On an underwater vehicle, the battery slides into a cage from the front. An upright on each side of the opening joins the cage's sill to its upper rail and locks the battery in. Heights count from the upright's lower end, on its axis.

- Sill and rail are 20 mm wide, with 123 mm between them. An M5 screw comes through each on the axis and reaches 9 mm in.
- The battery's side passes 11.5 mm from the axis. It has recesses 5.5 mm wide and 8 mm deep at heights of 30 and 90 mm.
- Two M5 screws, put in from outside, must cross the upright and stand in those recesses. They come out at every battery change, so a worn thread must be replaceable.
- The battery pushes forward with up to 115 N on each upright.
- Fresh water; 10 a year.

The thread that is used at every battery change shouldn't be in the post itself. A standard 20 x 20 slot profile solves that: stainless slot nuts sit in its outer slot and can be changed, while the post only has plain 5.5 mm holes at 30 and 90 mm.

The profile also matches the width of sill and rail, and leaves 1.5 mm beside the sliding battery. Its 4.2 mm core is already the tapping size for M5, so both ends are simply tapped 14 mm deep for screws that reach 9 mm.

Strength isn't critical. Even with all 115 N at mid-height, the bending moment is 115 x 123 / 4 = 3.5 N m, about 5 MPa in this section.

The post is sawn to 123 mm from 6063-T6 extrusion, then drilled and tapped.

CAD program (build123d, mm):

```python
"""Battery post. It lies along y about its middle, with its lower end at y = -61.5."""

from build123d import *

DOWN = (0, 0, -1)
FORE = (-1, 0, 0)
SIDES = (-1, 1)
PITCH = {2: 0.4, 3: 0.5, 4: 0.7, 5: 0.8, 6: 1, 10: 1.5}
CLEARANCE = {2: 2.4, 3: 3.4, 4: 4.5, 5: 5.5, 6: 6.6, 10: 11}
SINK = {3: 6.8, 4: 9.1, 5: 11.3, 6: 13.5}  # countersinks for ISO 10642
WIDTH = 560
PLATE_T = 15
INSIDE = WIDTH / 2 - PLATE_T
SPAN = 2 * INSIDE
PROFILE, PROFILE_CORE, PROFILE_CORNER = 20, 4.2, 1  # 20 x 20 aluminium profile, slot 5
SLOT = [(2.6, 0), (2.6, 1.8), (5.5, 1.8), (5.5, 3.4), (2.6, 6.3)]  # half width, depth
HALF = PROFILE / 2
BOW_SILL = (-425, 15)
BATTERY_BEAM = (-148, 138)
MID_BEAM = (103, 258)
SWITCH_BEAM = (-250, 337)
BEAM_X = 365
BEAM_T = 20
PAYLOAD_RAIL_X = 192
RAIL_Y = 144  # battery rails and lifting rails, so that one drilled beam serves for both
CENTRE_X = -12  # of well, lifting pin and heave thrusters
CROSS_REACH = RAIL_Y
LIFT_RAIL_X = (SWITCH_BEAM[0] - HALF, CENTRE_X + CROSS_REACH + 12)
BATTERY_Z = BOW_SILL[1] + HALF
LOCK_Z = (55, 115)
RAIL_Z, RAIL_X = BATTERY_BEAM[1] + PROFILE, (BOW_SILL[0] - HALF, BATTERY_BEAM[0] + HALF)
POST_L = RAIL_Z - HALF - BATTERY_Z
STAY_Y = 68
SADDLE_SCREW_Y = 45
LAMP_Y = 86


def plain(mouth, along, d, depth, **more):
    return {"at": tuple(mouth), "along": tuple(along), "d": d, "depth": depth, **more}


def clear(mouth, along, size, depth, sunk=False):
    """Clearance hole for a metric screw."""
    return plain(mouth, along, CLEARANCE[size], depth, **({"countersink": SINK[size]} if sunk else {}))


def tapped(mouth, along, size, depth, pitch=None, through=False):
    """Tapped hole; a blind one is drilled three pitches deeper."""
    step = pitch or PITCH[size]
    return plain(mouth, along, round(size - step, 1), depth + (0 if through else 3 * step), tap=size, tap_depth=depth, **({"pitch": pitch} if pitch else {}))


def drill(holes):
    """Cuts a table of holes into the part being built."""
    mouths, depths = [], []
    for hole in holes:
        mouth = Plane(hole["at"], z_dir=hole["along"])
        depths.append(Solid.make_cylinder(hole.get("ream", hole["d"]) / 2, hole["depth"], mouth))
        if "tap" in hole:
            mouths.append(Solid.make_cylinder(hole["tap"] / 2, hole["tap_depth"], mouth))
        if "countersink" in hole:
            mouths.append(Solid.make_cone(hole["countersink"] / 2, hole["d"] / 2, (hole["countersink"] - hole["d"]) / 2, mouth))
    for cutters in filter(None, (depths, mouths)):
        add(cutters, mode=Mode.SUBTRACT)


def end_taps(length, size, depth):
    return [tapped((0, s * length / 2, 0), (0, -s, 0), size, depth) for s in SIDES]


def profile_outline():
    side = [(PROFILE_CORNER - HALF, HALF), *[(-w, HALF - d) for w, d in SLOT], *[(w, HALF - d) for w, d in SLOT[::-1]], (HALF - PROFILE_CORNER, HALF)]
    points = []
    for _ in range(4):
        points += side
        side = [(v, -u) for u, v in side]
    return points[::-1]


def upright(places, size=5):
    return [clear((0, y, HALF), DOWN, size, PROFILE) for y in places]


def level(places):
    return [clear((HALF, y, 0), FORE, 5, PROFILE) for y in places]


RAIL_L, LIFT_RAIL_L, PAYLOAD_RAIL_L = RAIL_X[1] - RAIL_X[0], LIFT_RAIL_X[1] - LIFT_RAIL_X[0], BEAM_X - BEAM_T / 2 - PAYLOAD_RAIL_X
SPAN_TAPS = end_taps(SPAN, 5, 18)
PROFILES = {  # length and holes; each lies along y about its middle
    "Stern rail": (SPAN, SPAN_TAPS),
    "Cross beam": (SPAN, SPAN_TAPS + upright([-RAIL_Y, RAIL_Y])),  # bow sill and switch beam
    "Battery beam": (SPAN, SPAN_TAPS + upright([-RAIL_Y, RAIL_Y]) + level([-STAY_Y, STAY_Y])),
    "Stern sill": (SPAN, SPAN_TAPS),
    "Lamp beam": (SPAN, SPAN_TAPS + level([-LAMP_Y, LAMP_Y])),
    "Mid beam": (SPAN, SPAN_TAPS + upright([-CROSS_REACH, CROSS_REACH]) + upright([-SADDLE_SCREW_Y, SADDLE_SCREW_Y], 6)),
    "Battery rail": (RAIL_L, upright([x - sum(RAIL_X) / 2 for x in (BOW_SILL[0], BATTERY_BEAM[0])])),
    "Battery post": (POST_L, end_taps(POST_L, 5, 14) + level([z - BATTERY_Z - POST_L / 2 for z in LOCK_Z])),
    "Lifting rail": (LIFT_RAIL_L, upright([x - sum(LIFT_RAIL_X) / 2 for x in (SWITCH_BEAM[0], CENTRE_X - CROSS_REACH, MID_BEAM[0], CENTRE_X + CROSS_REACH)])),
    "Payload rail": (PAYLOAD_RAIL_L, end_taps(PAYLOAD_RAIL_L, 5, 18)[1:]),
}
name = "Battery post"

length, holes = PROFILES[name]
with BuildPart() as bar:
    with BuildSketch(Plane.XZ):
        Polygon(*profile_outline(), align=None)
        Circle(PROFILE_CORE / 2, mode=Mode.SUBTRACT)
    extrude(amount=length / 2, both=True)
    drill(holes)

result = bar.part
```
